This is the outer skin of a leg brace's thigh cuff. A stiff plastic shell and a pad lie inside it. Edge bindings, three closing straps and their tapes are sewn to it.

Heights are above the knee axis.
- Outside it lie rigid bands and side bars. Their inner form is an oval 125 mm wide and 171 mm deep at 119 mm, growing to 163 x 205 mm at 379 mm.
- Nut barrels of 5.5 mm diameter pass through at the bars' middles: at 147.5 and 370 mm on the outer side, at 147.5 and 244 mm on the inner side.
- On the inner side the top must stay under 290 mm, clear of the shortest wearer's crotch.
- The front must open by 30 to 60 mm over a separate tongue, so that the straps can draw it shut.

The lowest strap alone may pull with 190 N (30 N m at 0.16 m). Sweat, daily wear; 120 a year.

The shell gives the cuff its shape, so the skin only has to wear well, hold stitches and bend round the leg. Leather of 1 mm does that, and lies flat between shell and bands. It is cut flat and wrapped, which needs no mould.

It runs round 323 degrees of the oval. The remaining gap, some 40 to 50 mm, lies at the front toward the inner side, where the straps cross it.

The lower edge is almost level, at about 115 to 119 mm at the two bars. The upper edge stands near 397 mm at the outer bar, above the 370 mm nut, and sweeps down to 262 mm at the rear and 270 mm on the inner side. The cuff is thus long at the front and the outer side, and short where crotch and buttock are.

The buttock's fold lies at about the crotch's height, which is 290 mm on the shortest wearer. An edge that drops only at the inner side would stand at 379 mm at the rear, some 90 mm too high, and press into the buttock. This one therefore drops at the rear too. It stays under 290 mm from the inner bar to some 30 mm past the middle of the rear, and climbs from there to the outer bar, where the fold runs out.

The designers of shell, pad and top binding are asked to follow this edge. The upper band's designer is asked to bring its middle down from 346 to 236 mm at the rear, and to keep it 22 mm or more inside the edge all round: half the band's 28 mm, 6 mm of binding and 2 mm of room. The price is a shorter lever: at 30 N m the band alone presses on the thigh's rear with 127 N (30 / 0.236), where at 346 mm it would press with 87 N.

Four holes of 5.8 mm let the nut barrels through with 0.15 mm of play a side. The straps' pull runs along the skin into its seams with the shell.

The model, in CadQuery:

```python
"""Thigh cuff cover."""

import math
from itertools import accumulate
import cadquery as cq

THIGH_T = 6
OUTER_Z, INNER_Z = 62, -70  # middle planes of the two hinges
THIGH_X = 5  # the pivot lies behind the thigh bars
FLARE_Y, OUTER_FLARE, INNER_FLARE = 95, 3.3, -5
OUTER_BAND_SCREWS, INNER_BAND_SCREWS = (147.5, 370), (147.5, 244)
BAND_T, COVER_T = 2, 1
SEAT_W = 20
NUT_HOLE_D = 5.8


def thigh_z(y, start, flare, inward=0):
    """The middle of a thigh bar at height y, or what lies so far from it toward the leg."""
    return start + (y - FLARE_Y) * math.tan(math.radians(flare)) - math.copysign(inward, start) / math.cos(math.radians(flare))


def thigh_oval(y, rear, front):
    return (y, rear, front, thigh_z(y, OUTER_Z, OUTER_FLARE, THIGH_T / 2 + BAND_T), thigh_z(y, INNER_Z, INNER_FLARE, THIGH_T / 2 + BAND_T))


THIGH_FORM = (THIGH_X, thigh_oval(119, -57, 114), thigh_oval(379, -77, 128))
THIGH_LOW, THIGH_HIGH = (117, -0.04, 0.03, 0, 0), (374, -0.1, 0.32, 78, 0)
SCOOP_R = 80  # the thigh's mean radius, which sets the slope of a dropped edge
REAR_DROP = 1.5  # a dropped edge falls so many times as far at the rear as at the inner side: the cuff's to 262, under the buttock's fold
CUFF_ROUND = (-21, 302)


def on_thigh_bar(y, start, flare):
    """A place in the middle of a thigh bar, with y along it."""
    return cq.Location((THIGH_X, y, thigh_z(y, start, flare)), (1, 0, 0), flare)


def on_oval(oval, seat, angle, shift):
    """The point of an oval that faces angle; its sides have a flat seat for the uprights."""
    y, rear, front, outer, inner = oval
    c, s = math.cos(math.radians(angle)), math.sin(math.radians(angle))
    a, b = (front - seat if c > 0 else seat - rear) - SEAT_W / 2, (outer - inner) / 2
    size = math.hypot(a * c, b * s)
    return cq.Vector(seat + shift * SEAT_W / 2 + a * a * c / size, y, (outer + inner) / 2 + b * b * s / size)


def on_edge(low, high, edge, inward, rearward):
    """inward runs from 0 at the cuff's front and rear to 1 at its inner side, rearward from 0 at the bars to 1 at the rear."""
    height, with_x, with_z, drop, beside = edge
    slope = 2 * drop * (inward * math.sqrt(1 - inward**2) - REAR_DROP * rearward * math.sqrt(1 - rearward**2)) / SCOOP_R
    height += beside * math.hypot(1, slope) - drop * (inward**2 + REAR_DROP * rearward**2)
    over = [p.y - height - with_x * p.x - with_z * p.z for p in (low, high)]
    return low + (high - low) * (over[0] / (over[0] - over[1]))


def lay(form, ends, edges):
    """Stations (one edge, the other edge, normal) along a wrapped piece."""
    seat, lower, upper = form
    start, end = ends
    angles = [start, *(a for a in range(-90, 360, 3) if start + 1 < a < end - 1), end]
    stations = []
    for angle in angles:
        shifts = {90: (1, 0.5, 0, -0.5, -1), 270: (-1, -0.5, 0, 0.5, 1)}.get(angle, (-1 if 90 < angle < 270 else 1,))
        for shift in shifts:
            low, high = on_oval(lower, seat, angle, shift), on_oval(upper, seat, angle, shift)
            along = cq.Vector(-math.sin(math.radians(angle)), 0, math.cos(math.radians(angle)))
            inward = min(max((lower[3] + lower[4] - 2 * low.z) / (lower[3] - lower[4]), 0), 1)
            rearward = min(max((seat - SEAT_W / 2 - low.x) / (seat - SEAT_W / 2 - lower[1]), 0), 1)
            stations.append((*(on_edge(low, high, edge, inward, rearward) for edge in edges), (high - low).cross(along).normalized()))
    return stations


def wrap(stations, layer, thick):
    """A sheet through the stations, with edges square to it."""
    run = [0, *accumulate((b[0] + b[1] - a[0] - a[1]).Length / 2 + abs((b[1] - b[0]).Length - (a[1] - a[0]).Length) / 2 for a, b in zip(stations, stations[1:]))]
    corners = ((0, layer), (1, layer), (1, layer + thick), (0, layer + thick))
    level = [(a[2] - b[2]).Length < 1e-6 for a, b in zip(stations, stations[1:])]
    breaks = [0, *(k for k in range(1, len(level)) if level[k] != level[k - 1]), len(level)]  # flats are faces of their own
    faces = []
    for i, j in zip(breaks, breaks[1:]):
        rails = [cq.Edge.makeSpline([s[k] + s[2] * d for s in stations[i:j + 1]], parameters=run[i:j + 1]) for k, d in corners]
        for k, (a, b) in enumerate(zip(rails, rails[1:] + rails[:1])):
            if level[i] and k % 2 == 0:
                outline = [a, cq.Edge.makeLine(a.endPoint(), b.endPoint()), b, cq.Edge.makeLine(b.startPoint(), a.startPoint())]
                faces.append(cq.Face.makeFromWires(cq.Wire.assembleEdges(outline)))
            else:
                faces.append(cq.Face.makeRuledSurface(a, b))
    for s in (stations[0], stations[-1]):
        faces.append(cq.Face.makeFromWires(cq.Wire.makePolygon([s[k] + s[2] * d for k, d in corners], close=True)))
    return cq.Solid.makeSolid(cq.Shell.makeShell(faces))


seats = [on_thigh_bar(y, OUTER_Z, OUTER_FLARE) for y in OUTER_BAND_SCREWS]
seats += [on_thigh_bar(y, INNER_Z, INNER_FLARE) for y in INNER_BAND_SCREWS]

piece = cq.Workplane(obj=wrap(lay(THIGH_FORM, CUFF_ROUND, (THIGH_LOW, THIGH_HIGH)), -COVER_T, COVER_T))
for seat in seats:
    piece = piece.cut(cq.Workplane(cq.Plane(seat)).circle(NUT_HOLE_D / 2).extrude(12, both=True))

result = piece
```
